- Turned by hand to raise a 100 N optical unit through a Tr20x4 screw; 125 turns cover the full stroke.
- Datum: the shoulder where the upright shaft steps from 12 to 10 mm.
- Shaft: 10 mm, 37 mm long above the shoulder, with a flat 4 mm from the axis between heights 1 and 11 mm.
- Grip: a rotating handle, 60 mm long and 22 mm at its widest, on a shoulder screw with an M6 thread 11 mm long.
- A housing passes beside the wheel, 63.5 mm from the axis. It rises with the optical unit, and at the top of the stroke it reaches 99 mm above the shoulder. A fixed ring, 48 mm across, lies 1.9 mm below the shoulder.
- Torque: about 0.2 N m.
- Bare hands, dry workshop.
- 30 a year.

With 125 turns to make, the wheel needs a crank handle. Its mass of about 0.25 kg helps little: from two turns a second, the 0.2 N m stops it in less than a hundredth of a turn. The housing limits its radius to 63.5 mm. A 120 mm wheel would leave 3.5 mm, and a handle at 49 mm radius would end at the same 60 mm. The hand would then need 0.2 / 0.049 = 4 N.

But that wheel would be a finger trap. The handle stands 38 to 98 mm above the shoulder, so over the last 61 mm of lift the housing rises beside it, and 3.5 mm is no room for the fingers round the handle or the rim. So the wheel is 64 mm across and the handle stands at 20 mm radius, on the flat face 38 mm up. The rim clears the housing by 31.5 mm and the handle by 32.5 mm, which is room for fingers about 20 mm thick, and the hand needs 0.2 / 0.020 = 10 N.

The wheel is turned from 6061 bar and anodised black. A casting would need a pattern for 30 pieces a year.

A 44 mm hub sits on the shoulder and holds an M5 set screw at 5 mm height, which bears on the shaft's flat. The rim starts 18 mm up, which leaves finger room above the fixed ring. It is 20 mm thick. The handle's M6 thread stands over the hub, where the wheel is 38 mm thick, and easily gets its 14 mm of depth. The rim's outer edges have a 3 mm radius for the palm.

The model, in CadQuery:

```python
"""Handwheel."""

import cadquery as cq

PITCH = {3: 0.5, 4: 0.7, 5: 0.8, 6: 1.0, 8: 1.25, 16: 2.0}
LEAD_IN = 0.5
WHEEL_D = 64  # leaves room for fingers beside the housing
WHEEL_H = 38
WHEEL_BORE = 10
WHEEL_SET_Z = 5
CRANK_R = 20  # so does this, round the handle
WHEEL_PROFILE = [(22, 0), (22, 10), (28, 18), (WHEEL_D / 2, 18), (WHEEL_D / 2, WHEEL_H)]
GRIP_R = 3


def drilled(body, plane, point, d, depth):
    hole = cq.Workplane(plane, origin=point).circle(d / 2).extrude(-depth)
    return body.cut(hole)


def tapped(body, plane, point, size, depth):
    """A blind thread, with the tap drill three pitches deeper."""
    body = drilled(body, plane, point, size, depth)
    return drilled(body, plane, point, round(size - PITCH[size], 1), depth + 3 * PITCH[size])


b = WHEEL_BORE / 2
half = (
    cq.Sketch()
    .polygon([(b + LEAD_IN, 0), *WHEEL_PROFILE, (b, WHEEL_H), (b, LEAD_IN), (b + LEAD_IN, 0)])
    .vertices(">X")
    .fillet(GRIP_R)
    .reset()
)
wheel = cq.Workplane("XZ").placeSketch(half).revolve(360, (0, 0, 0), (0, 1, 0))
wheel = drilled(wheel, "YZ", (WHEEL_PROFILE[0][0], 0, WHEEL_SET_Z), 5, WHEEL_PROFILE[0][0])
wheel = tapped(wheel, "XY", (-CRANK_R, 0, WHEEL_H), 6, 14)

result = wheel
```
